Two small cameras look out at each corner of a drone's head, level and square to each other, one along each side's normal as seen from above. Design the piece that holds them.

- The head's corner is cut off flat, square to its diagonal. That flat stands on a sill 1.8 mm deep; the head's top edge is 16 mm above the sill. The head's sides lean in by 3 degrees toward the bottom, so the flat is 36.3 mm wide at the top edge and 34 mm at the sill. The piece is glued to flat and sill.
- The two outer faces should continue the head's sides, which would meet 18.2 mm out from the flat at the top edge.
- A window 29 mm wide in the flat lets the leads through.
- A key on the sill, 3.9 mm wide, stands 0.95 mm out from the middle of the flat.
- Each camera is 8.5 mm square and 5 mm deep, with a barrel 6.8 mm across and 3.5 mm long. It is glued in from behind.
- Rain and sun; 80,000 a year.

What matters is the right angle between the cameras, so one piece carries both. It is a hollow wedge in PC-ABS with 1.5 mm walls. Its two faces run at 45 degrees to the diagonal, and a blunt nose ends it 11.8 mm from the flat. The inner faces are upright, to keep the cameras level. The outer ones are drawn upright too, so they meet the head's sides at the top edge but stand 0.8 mm proud of them at the sill. That misses the brief: the outer faces must lean in by 3 degrees as the sides do. With the inner faces moved 0.4 mm inward, the wall then runs from 1.9 mm at the top edge to 1.1 mm at the sill, and stays 1.5 mm at the lens axes.

The mould opens along the diagonal, so the back is open and the cameras go in there. The lens holes lie at 45 degrees to that pull. They are drilled afterwards in one jig, which saves slides in the mould. At 7 mm they leave 0.1 mm round the barrel, which could still tilt by about 6 degrees in so thin a wall. The cameras' right angle therefore comes from the moulded inner faces: each body is held flat against its face while the glue sets.

A ledge inside has its top 4.25 mm below the lens axes, half a camera's height, so both bodies rest level while the glue sets. A notch 4 mm wide and 1 mm deep in the lower wall fits the key and centres the piece on the corner.

The part in CadQuery (millimetres):

```python
"""Corner carrier. Holds two cameras square to each other at a corner of the head.
The origin is in the middle of the flat, 8 mm above the sill; Z points out along the diagonal, and Y up."""

from math import cos, pi, radians, tan
import cadquery as cq

SIDES = (1, -1)
DRAFT = 1
HEAD_RIM = 162
SILL_Z = 146
CORNER_LEG = 25.7
CORNER_NOSE = 9
CORNER_WALL = 1.5
CORNER_LENS = 16.5
CORNER_KEY = (4, 1)
CAMERA_D = 6.8
CAMERA_W = 8.5


def both(half):
    """A right half and its mirror image, as one anticlockwise outline."""
    return [*half, *[(-x, y) for x, y in reversed(half)]]


def lean(height, angle=DRAFT):
    return height * tan(radians(angle))


CORNER_FACES = [cq.Plane(origin=(side * CORNER_LENS * cos(pi / 4), 0, (CORNER_LEG - CORNER_LENS) * cos(pi / 4)),
                         xDir=(0, side, 0), normal=(side, 0, 1))
                for side in SIDES]


def corner_body(wall):
    depth = (CORNER_LEG - CORNER_NOSE) * cos(pi / 4) - wall
    width, height = 2 * (CORNER_LEG * cos(pi / 4) - wall / cos(pi / 4)), HEAD_RIM - SILL_Z - 2 * wall
    return (
        cq.Workplane("XY")
        .rect(width, height)
        .workplane(offset=depth)
        .rect(width - 2 * depth, height - 2 * lean(depth))
        .loft(ruled=True)
    )


def key_notch():
    return (
        cq.Workplane("XY", origin=(0, (SILL_Z - HEAD_RIM) / 2, 0))
        .box(CORNER_KEY[0], 5, CORNER_KEY[1], centered=(True, True, False))
    )


machined = True

half, depth = CORNER_LEG * cos(pi / 4) - CORNER_WALL / cos(pi / 4), (CORNER_LEG - CORNER_NOSE) * cos(pi / 4) - CORNER_WALL
carrier = corner_body(0).cut(corner_body(CORNER_WALL))

# a ledge on which both cameras sit level, and the notch for the shell's key
ledge = (
    cq.Workplane("XZ", origin=(0, -CAMERA_W / 2, 0))
    .polyline(both([(half - depth - 0.5, depth - 1.5), (half - 2, 0), (half + 0.5, 0), (half - depth, depth + 0.5)]))
    .close()
    .extrude(2.6)
)
carrier = carrier.union(ledge).cut(key_notch())

if machined:
    for face in CORNER_FACES:
        lens_hole = cq.Workplane(face).circle((CAMERA_D + 0.2) / 2).extrude(-(CORNER_WALL + 2.5))
        carrier = carrier.cut(lens_hole)

result = carrier
```
